Under the rim of a robot's turret hangs a dog that pushes a swinging lever against a buffer and so ends the turn. Radii are from the turret's axis, depths from the rim's flat underside.
- Rim, outer radius 326: four M12 threads at 16° and 22° to each side of the dog's middle, and two Ø20 dowels at 8° to each side, standing 20 mm out. All lie at radius 295.
- Reducer inside the rim: radius 258; must be cleared.
- Lever: between 87 and 117 deep, with its nose reaching in to radius 271.
- Base below: its highest lug in the dog's path lies 111 deep. On its outer face, 123 deep, it bears the drilled dot that marks the turn's zero; the dog needs a dot straight above it.
- Load: 95 kN sideways from the lever at the drive's peak, from either side. In a crash the lever bends, but only from 160 kN, and the dog must stay whole.
- Needed: 150 a year, for dusty, wet halls.

A finger with a broad foot and gussets is a casting's shape, and the sideways blow asks for a tough iron, so it is ductile iron, sand cast and ground on its seat.

The finger is 44 mm wide at its tip and reaches 107 mm down. It overlaps the lever by 20 mm and clears the base's highest lug by 4. Gussets spread 66 mm to each side under the 28 mm foot and fade out down the finger. Near their end, 95 kN acting about 45 mm lower down gives some 210 MPa. In a crash, 160 kN makes that some 350. The iron must therefore be EN-GJS-500-7, with a proof stress of 300 MPa at this thickness: the finger's flanks yield a little, but it bends through only at 1.5 times that, 450 MPa, and so stays whole.

The foot follows the rim in an arc and stays about 5 mm clear of the reducer. Two reamed holes take the dowels, which carry the load at about 150 MPa of shear. They must lie within 0.02 mm, or one dowel takes it all. In a crash the friction under four screws of class 12.9 holds some 40 kN, and the dowels take the other 120 at about 190 MPa, which plain steel dowels bear. The M12 screws, with their heads sunk 10 mm, hold the dog against the rim and take the tilt from the load below.

The part in build123d (millimetres):

```python
"""Stop dog."""

import math
from collections import namedtuple
from functools import cache
from build123d import *

STOCK = 3
DRAFT = 1.3
CLEARANCE = {3: 3.4, 4: 4.5, 5: 5.5, 6: 6.6, 8: 9, 10: 11, 12: 13.5, 16: 17.5, 20: 22}
SINKS = {3: 6.5, 4: 8, 5: 10, 6: 11, 8: 15, 10: 18, 12: 20, 16: 26, 20: 33}
TURRET_Z = 335
X = Vector(1, 0, 0)
Y = Vector(0, 1, 0)
Z = Vector(0, 0, 1)


def unit(angle):
    return Vector(math.cos(math.radians(angle)), math.sin(math.radians(angle)))


def on(at, up):
    """The plane at a point whose z is up."""
    return Plane(at, x_dir=Y if abs(up.X) > 0.5 else X, z_dir=up)


def across(axis, level):
    """The sketch plane across an axis: (y, z) across X, (x, z) across Y, (x, y) across Z."""
    return {"X": Plane.YZ.offset(level), "Y": Plane.XZ.offset(-level), "Z": Plane.XY.offset(level)}[axis]


def corners(points):
    """A polygon's corners (x, y, radius) as the circles that round them; a hollow corner's radius is negative."""
    if sum(a[0] * b[1] - b[0] * a[1] for a, b in zip(points, points[1:] + points[:1])) < 0:
        points = points[::-1]
    circles = []
    for before, here, after in zip(points[-1:] + points[:-1], points, points[1:] + points[:1]):
        p = Vector(here[:2])
        come, go = (p - Vector(before[:2])).normalized(), (Vector(after[:2]) - p).normalized()
        r = math.copysign(here[2], come.cross(go).Z)
        centre = p + Z.cross(come + go) * (r / (1 + come.dot(go)))
        circles.append((centre.X, centre.Y, r))
    return circles


def oblong(x0, x1, y0, y1, r):
    return corners([(x0, y0, r), (x1, y0, r), (x1, y1, r), (x0, y1, r)])


def belt(circles, inset=0):
    """The outline that runs anticlockwise round circles (x, y, radius), moved in by inset."""
    wheels = [(Vector(x, y), r - inset) for x, y, r in circles]
    if len(wheels) == 1:
        return Wire.make_circle(wheels[0][1], Plane(wheels[0][0]))
    pairs = list(zip(wheels, wheels[1:] + wheels[:1]))
    normals = [math.degrees(math.atan2((b - a).Y, (b - a).X) + math.asin((r - s) / (b - a).length)) - 90 for (a, r), (b, s) in pairs]
    edges = []
    for ((a, r), (b, s)), come, go in zip(pairs, normals[-1:] + normals[:-1], normals):
        turn = (go - come) % 360 if r > 0 else -((come - go) % 360)
        edges.append(Edge.make_three_point_arc(a + unit(come) * r, a + unit(come + turn / 2) * r, a + unit(go) * r))
        edges.append(Edge.make_line(a + unit(go) * r, b + unit(go) * s))
    return Wire(edges)


def slab(circles, axis, root, tip, edge=0, draft=DRAFT, inset=0, both=False):
    """An outline drawn along an axis. It has its size at the tip, whose edge is rounded, and widens by the draft toward the root."""
    grow = abs(tip - root) * math.tan(math.radians(draft))
    ends = [across(axis, root) * belt(circles, inset - grow), across(axis, tip) * belt(circles, inset)]
    solid = Solid.make_loft(ends, ruled=True) if draft else Solid.extrude(Face(ends[0]), ends[1].center() - ends[0].center())
    rims = [e for e in solid.edges() for v in ([root, tip] if both else [tip]) if all(abs(getattr(e @ t, axis) - v) < 1e-4 for t in (0, 0.5, 1))]
    return solid.fillet(edge, rims) if edge else solid


def prism(circles, axis, start, end, edge=0, inset=0):
    return slab(circles, axis, start, end, edge, 0, inset, both=True)


def spun(profile, at=(0, 0, 0), up=Z):
    """A solid of revolution from corners (radius, height) or (radius, height, fillet)."""
    face = Face(Wire.make_polygon([(p[0], 0, p[1]) for p in profile]))
    for r, z, fillet_r in (p for p in profile if len(p) > 2):
        face = face.fillet_2d(fillet_r, [face.vertices().sort_by_distance((r, 0, z))[0]])
    return on(at, up) * Solid.revolve(face, 360, Axis.Z)


def annulus(bore, outer, z0, z1):
    return [(bore / 2, z0), (outer / 2, z0), (outer / 2, z1), (bore / 2, z1)]


Seat = namedtuple("Seat", "at up d depth lead honed", defaults=[1, False])  # a bore with a flat floor and a lead-in
Facing = namedtuple("Facing", "at up d inner", defaults=[0])  # a round face, cleared of its stock
Flat = namedtuple("Flat", "at up length width")  # an oblong face, cleared of its stock
Notches = namedtuple("Notches", "at up bolts width depth length", defaults=[30])  # slots from a ring of holes out through the rim
Groove = namedtuple("Groove", "at up d width depth")  # in a face, for an O-ring or a winding
Neck = namedtuple("Neck", "z d width depth")  # a groove round a pin of that diameter, for a set screw's tip
Holes = namedtuple("Holes", "spots up d depth kind thread pitch lead", defaults=["drill", 0, 0, 0])


def cleared(spots, up, size, depth):
    return Holes(spots, up, CLEARANCE[size], depth)


def sunk(spots, up, size, depth):
    return Holes(spots, up, SINKS[size], depth, "flat")


def marked(at, up):
    """The drilled dot of a zero mark."""
    return Holes([at], up, 4, 2)


def tap_drill(holes):
    return math.ceil(round((holes.d - holes.pitch) * 10, 3) - 0.5) / 10


def chips(cut):
    """What a machined feature takes away."""
    if isinstance(cut, Facing):
        return [spun([(cut.inner / 2, 0), (cut.d / 2, 0), (cut.d / 2, 2 * STOCK), (cut.inner / 2, 2 * STOCK)], cut.at, cut.up)]
    if isinstance(cut, Flat):
        return [on(cut.at, cut.up) * prism(oblong(-cut.length / 2, cut.length / 2, -cut.width / 2, cut.width / 2, 10), "Z", 0, 2 * STOCK)]
    if isinstance(cut, Seat):
        r = cut.d / 2
        mouth = [(r, -cut.lead), (r + cut.lead, 0)] if cut.lead else [(r, 0)]
        return [spun([(0, -cut.depth), (r, -cut.depth), *mouth, (0, 0)], cut.at, cut.up)]
    if isinstance(cut, Groove):
        return [spun(annulus(cut.d - cut.width, cut.d + cut.width, -cut.depth, 0), cut.at, cut.up)]
    if isinstance(cut, Neck):
        return [spun(annulus(cut.d - 2 * cut.depth, cut.d + 2, cut.z - cut.width / 2, cut.z + cut.width / 2))]
    if isinstance(cut, Notches):
        slot = prism([(cut.bolts.r, 0, cut.width / 2), (cut.bolts.r + cut.length, 0, cut.width / 2)], "Z", -cut.depth, STOCK)
        return [on(cut.at, cut.up) * Rot(0, 0, (k + 0.5) * 360 / cut.bolts.count) * slot for k in range(cut.bolts.count)]
    r = cut.d / 2
    core = tap_drill(cut) / 2 if cut.kind == "tap" else r
    point = 0 if cut.kind == "flat" else core * math.tan(math.radians(31))
    step = [(core, -cut.thread), (r, -cut.thread)] if cut.kind == "tap" else []
    mouth = [(r, -cut.lead), (r + cut.lead + STOCK, STOCK)] if cut.lead else [(r, STOCK)]
    hole = spun([(0, -cut.depth - point), (core, -cut.depth), *step, *mouth, (0, STOCK)])
    return [on(spot, cut.up) * hole for spot in cut.spots]


def machine(cuts):
    """Takes the features off the piece that is being built."""
    for cut in cuts:
        add(chips(cut), mode=Mode.SUBTRACT, clean=False)


def casting(outside, room, cuts):
    """A cored casting with its machined features."""
    with BuildPart() as piece:
        add(outside)
        if room:
            add(room, mode=Mode.SUBTRACT)
        for features in cuts.values():
            machine(features)
    return piece.part


DOG_SCREWS, DOG_KEYS = ([unit(180 + a) * 295 + Z * TURRET_Z for a in angles] for angles in ((-22, -16, 16, 22), (-8, 8)))
DOG_KEY = (20, 40)
DOG_T, DOG_DROP, DOG_GUSSET = 28, 107, (66, 42)  # the gussets beside its finger: how far they reach to each side, and how far down
DOG_OUTLINE = corners([(-326, 0, 260), (-288, 142, 10), (-238, 124, 8), (-276, 0, 260), (-238, -124, 8), (-288, -142, 10)])
DOG_HOLES, DOG_SINK = [p - Z * (TURRET_Z + DOG_T) for p in DOG_SCREWS], 10
DOG_CUTS = {"holes": [cleared(DOG_HOLES, -Z, 12, DOG_T + 4), Holes([p - Z * TURRET_Z for p in DOG_KEYS], Z, DOG_KEY[0], DOG_KEY[1] / 2 + 2, "ream"), marked((-314, 0, 10 - DOG_DROP), -X)],
            "under": [sunk(DOG_HOLES, -Z, 12, DOG_SINK)]}


def dog_outside(stock=0):
    with BuildPart() as dog:
        add(slab(DOG_OUTLINE, "Z", stock, -DOG_T, 2))
        add(slab(oblong(-314, -272, -22, 22, 6), "Z", stock, -DOG_DROP, 3, draft=3))
        reach, drop = DOG_GUSSET
        half = [(reach, 2 - DOG_T, 0.5), (reach - 1, -DOG_T - 2, 1), (28, -DOG_T - 10, 36), (21, -DOG_T - drop, 1)]
        add(prism(corners(half + [(-y, z, r) for y, z, r in half[::-1]]), "X", -320, -260) & slab(oblong(-303, -276, -reach - 4, reach + 4, 4), "Z", 0, -DOG_DROP + 20, draft=2))
    return dog.part


@cache
def make_stop_dog():
    return casting(dog_outside(), None, DOG_CUTS)


result = make_stop_dog()
```
